Design the silver trim round the left front light of a toy quadcopter. It sits in a recess in the hull's rounded corner; the recess's floor is flat and leans back. Square to that floor, the recess is 0.5 to 0.6 mm deep along its front edge, 1.04 mm at its lower rear corner and up to 1.4 mm along its rear edge. Seen square to that corner, and measured in mm from the recess's lower front corner (rearward, up), the recess has its other corners at (6.1, 0.5), (14.8, 10.4) and (-3.5, 4.3), and is open above the last two, where the cut edge of the hull's red top panel stands just behind the trim. Behind it the hull is cut through above a lower edge from (0.6, 1.3) to (5.7, 1.7) and a slanting rear edge from there to (8.5, 5.0); from their ends the cut's sides rise almost upright. A 3 mm LED shines out through the recess's floor at (4.2, 3.2), along a level axis that points 18 degrees forward of square. The trim carries no load but knocks, and its silver must end cleanly against the black hull; 100,000 are needed a year.

The silver has to stop at a clean edge, so the trim is moulded separately in ABS, painted, and cemented into the hull.

Its outline keeps 0.15 mm from the recess's lower edges, enough for paint and moulding error. It is 1 mm thick, and lies on 0.04 mm of cement. Its face is flat and the hull's corner is round, so the two are flush only at the lower rear corner: the trim stands about 0.5 mm proud along its front edge, and lies up to 0.3 mm deep along its rear edge. The paint must therefore cover its edges too.

The window is a narrow four-sided slot round the LED's axis. It lies inside the hull's cut-out, so the trim's back hides the raw edge of the hull. At the back the slot keeps a straight land of 0.3 mm. From there it flares outward at 35 degrees, so that the light spreads and the painted bevel catches it. The land also spares the mould a knife edge round the window.

The part in build123d (millimetres):

```python
"""Left headlight surround. x runs rearward, y up and z out of the hull; the recess's lower front corner is at x 3.13, y 22.04."""

from build123d import *

WALL = 1.0
UP = (Align.CENTER, Align.CENTER, Align.MIN)
LAMP_OUTLINE = [(-0.2, 26.4), (3.2, 22.2), (9.2, 22.7), (17.8, 32.5)]
LAMP_WINDOW = [(4.4, 23.8), (8.5, 24.4), (10.7, 27.1), (4.2, 25.5)]
LAMP_FACE = Plane((0, 26.5, 0.3), x_dir=(1, 0, 0.13), z_dir=(-0.13, 0.38, 1))
LAMP_BEVEL = 35


def before_lamp(depth):
    """All that lies outside a headlight's face, set back by depth."""
    with BuildPart() as outside:
        with Locations(LAMP_FACE.location * Pos(8, 0, -depth)):
            Box(50, 50, 20, align=UP)
    return outside.part


def lamp_prism(outline, grow=0.0, back=5.0):
    with BuildPart() as prism:
        with BuildSketch(Plane.XY.offset(-back)):
            Polygon(*outline, align=None)
            if grow:
                offset(amount=grow, kind=Kind.INTERSECTION)
        extrude(amount=back + 6, dir=(0, 0, 1))
    return prism.part


side = 1

with BuildPart() as window:
    with BuildSketch(Plane.XY.offset(-1)):
        Polygon(*LAMP_WINDOW, align=None)
    extrude(amount=6)
    add(before_lamp(WALL - 0.3), mode=Mode.INTERSECT)
    throat = window.faces().sort_by(Axis(LAMP_FACE.location))[0]
with BuildPart() as surround:
    add(lamp_prism(LAMP_OUTLINE))
    add(before_lamp(WALL), mode=Mode.INTERSECT)
    add(before_lamp(0), mode=Mode.SUBTRACT)
    add(lamp_prism(LAMP_WINDOW), mode=Mode.SUBTRACT)
    extrude(-throat, amount=WALL, taper=-LAMP_BEVEL, mode=Mode.SUBTRACT)
    if side < 0:
        mirror(about=Plane.YZ, mode=Mode.REPLACE)

result = surround.part
```
